We need the bar that hangs a helicopter's battery tray between two side plates. The plates' inner faces are 144 mm apart. At each end a bought shoulder pin, 5 mm in diameter and 4 mm long with an M4 × 8 thread, runs in a slot of the 3 mm plate. The bar must slide along those slots without rubbing on the plates.

The tray's 1.5 mm floor lies on top of the bar and is held by M4 × 10 screws 55 mm either side of the middle. Two bars carry 7.9 kg; the heavier-loaded one takes 4.4 kg, and a hard landing multiplies that by four, to about 175 N. Dry, dusty air. Nothing limits the room below. Quantity: 240 a year.

The part is a short beam with a thread at each end and two across it, so I saw it from 10 mm square 6061 bar, then drill and tap. No face needs milling.

It is 143 mm long, which leaves 0.5 mm to each plate. The 4 mm pin shoulder then spans the 3 mm plate with the same play outside. The end threads are 12 mm deep for the 8 mm pins, and the bar leaves 3 mm of metal round them.

The tray's threads go right through at ±55 mm. That is also the weakest section. Half the load, 88 N, acts 18.5 mm inside the plate's middle: 1,630 N mm over 100 mm³ is 16 MPa. A thinner bar would carry the load, but leave little round the end threads. The end threads stop 2.5 mm short of the cross threads, so the two do not meet.

The part in FreeCAD (millimetres):

```python
"""Battery beam."""

import FreeCAD as App
import Part
from FreeCAD import Vector

X = Vector(1, 0, 0)
Z = Vector(0, 0, 1)
SIDES = (-1, 1)  # right, left
INNER = 72
BEAM, BEAM_HOLES, END_TAP = 10, (55, 30), 12  # square bar; x of the tray's threads, and a second place that this bar does not use; depth of the end threads
TRAY_PLAY = 0.5


def rod(at, way, d, length):
    return Part.makeCylinder(d / 2, length, Vector(*at), way)


def beam(half, holes):
    bar = Part.makeBox(2 * half, BEAM, BEAM, Vector(-half, -BEAM / 2, -BEAM / 2))
    for side in SIDES:
        bar = bar.cut(rod((side * half, 0, 0), X * -side, 4, END_TAP))
        for x in holes:
            bar = bar.cut(rod((side * x, 0, BEAM / 2), -Z, 4, BEAM))
    return bar


def make_battery_beam():
    return beam(INNER - TRAY_PLAY, BEAM_HOLES[:1])


result = make_battery_beam()
Part.show(result)
```
